This box covers the mains terminals on the right wall of a parts washer, within reach of wet hands and splashed detergent. From a datum on the wall's outer face, x runs forward, y up and z into the tub, in mm.

- **Wall:** M4 screws enter closed nuts at x ±48, y -11.
- **Enclosed:** a gland nut, 20 across corners, at (-24, -13); an earth stud, 12 high with a 10 collar, at (4, -19).
- **Front:** a snap-in rocker, cut-out 22 x 30, bezel 30 x 37, long side upright, centred at y 0, z -20. It reaches 27 behind its bezel and goes in last.
- **Rear:** a snap-in cord relief, hole 15.9 with flats 14 apart above and below, centred at y 10, z -20.
- **Earth:** a second such stud, welded inside the box at (-27, -16).

The wall is flat above y -35; the lid's skirt hangs to y 39. We press, weld and powder coat: 20,000 boxes a year.

Splash must find no open corner, and exposed metal must be earthed. I draw the box in one piece from 1 mm DC01, which takes the welded stud, and 20,000 a year suits press tools. Two draws form it; trimming and piercing follow.

The rocker sets the size. A 54 mm width with 8 mm corners leaves 38 mm of flat end for the 37 mm bezel; 9 mm corners would leave 36. The 42 mm depth is 5.3 corner radii, and keeps the bezel 2 mm or more from the bends. The 80 mm length leaves room for the leads behind the switch.

The flange is 15 mm wide at the ends, for the screws, but only 4 mm along the sides. Its lower edge, at y -31, therefore stays on flat wall. The screws are driven from outside, before the rocker blocks the front one.

The rocker's cut-out is pierced 22.2 x 30.2 mm, leaving 0.1 mm a side for powder. The stud is masked. The flange has no gasket, so splash is to be tested.

The part in OpenSCAD (millimetres):

```openscad
// Switch box. Here z = 0 is the outside of its floor; the wall's outer face, the brief's datum, is at z = BOX_H. x and y are the brief's.

$fn = 96;

SHEET = 1;
M4_HOLE = 4.5;
COAT_ROOM = 0.2;
BOX_L = 80;
BOX_W = 54;
BOX_H = 42;
BOX_R = 8;
BOX_FLANGE = [110, 62];
FLANGE_R = 4;
BOX_SCREWS = [[48, -11], [-48, -11]];
SWITCH_CUT = [22, 30];
SWITCH_OUT = 20;
CORD_UP = 10;
CORD_HOLE = [15.9, 14];

// Inside radii of the bends
FLOOR_BEND = 3;
FLANGE_BEND = 2;

BOX_CORE = [BOX_L - 2 * BOX_R, BOX_W - 2 * BOX_R];
SWITCH_HOLE = [for (size = SWITCH_CUT) size + COAT_ROOM];
eps = 0.01;

function arc(c, r, from, to, steps = 24) =
    [for (i = [0:steps]) let (a = from + (to - from) * i / steps)
        c + r * [cos(a), sin(a)]];

// Section of bent sheet, from the floor up the wall and out along the flange.
module strip() {
    low = [BOX_R - SHEET - FLOOR_BEND, SHEET + FLOOR_BEND];
    high = [BOX_R + FLANGE_BEND, BOX_H - SHEET - FLANGE_BEND];
    end = BOX_R + 22;
    polygon(concat(
        [[0, 0]],
        arc(low, FLOOR_BEND + SHEET, -90, 0),
        arc(high, FLANGE_BEND, 180, 90),
        [[end, BOX_H - SHEET], [end, BOX_H]],
        arc(high, FLANGE_BEND + SHEET, 90, 180),
        arc(low, FLOOR_BEND, 0, -90),
        [[0, SHEET]]
    ));
}

// A pressing, mouth up: the section runs along the sides of the core rectangle and turns about its corners.
module drawn(core) {
    x = core[0] / 2;
    y = core[1] / 2;

    translate([-x, -y, 0])
        cube([core[0], core[1], SHEET]);

    for (i = [0, 1]) {
        mirror([i, 0, 0])
            translate([x, y, 0])
                rotate([90, 0, 0])
                    linear_extrude(core[1])
                        strip();
        mirror([0, i, 0])
            translate([-x, y, 0])
                rotate([90, 0, 90])
                    linear_extrude(core[0])
                        strip();
        for (j = [0, 1])
            mirror([i, 0, 0])
                mirror([0, j, 0])
                    translate([x, y, 0])
                        rotate_extrude(angle = 90)
                            strip();
    }
}

module double_d(d, flats) {
    intersection() {
        circle(d = d);
        square([2 * d, flats], center = true);
    }
}

difference() {
    intersection() {
        drawn(BOX_CORE);
        translate([0, 0, -eps])
            linear_extrude(BOX_H + 2 * eps)
                offset(r = FLANGE_R)
                    square([for (size = BOX_FLANGE) size - 2 * FLANGE_R], center = true);
    }

    for (p = BOX_SCREWS)
        translate([p[0], p[1], -eps])
            cylinder(d = M4_HOLE, h = BOX_H + 2 * eps);

    translate([-BOX_L / 2, CORD_UP, BOX_H - SWITCH_OUT])
        rotate([0, -90, 0])
            linear_extrude(4 * SHEET, center = true)
                double_d(CORD_HOLE[0], CORD_HOLE[1]);

    translate([BOX_L / 2, 0, BOX_H - SWITCH_OUT])
        rotate([0, 90, 0])
            cube([SWITCH_HOLE[0], SWITCH_HOLE[1], 4 * SHEET], center = true);
}
```
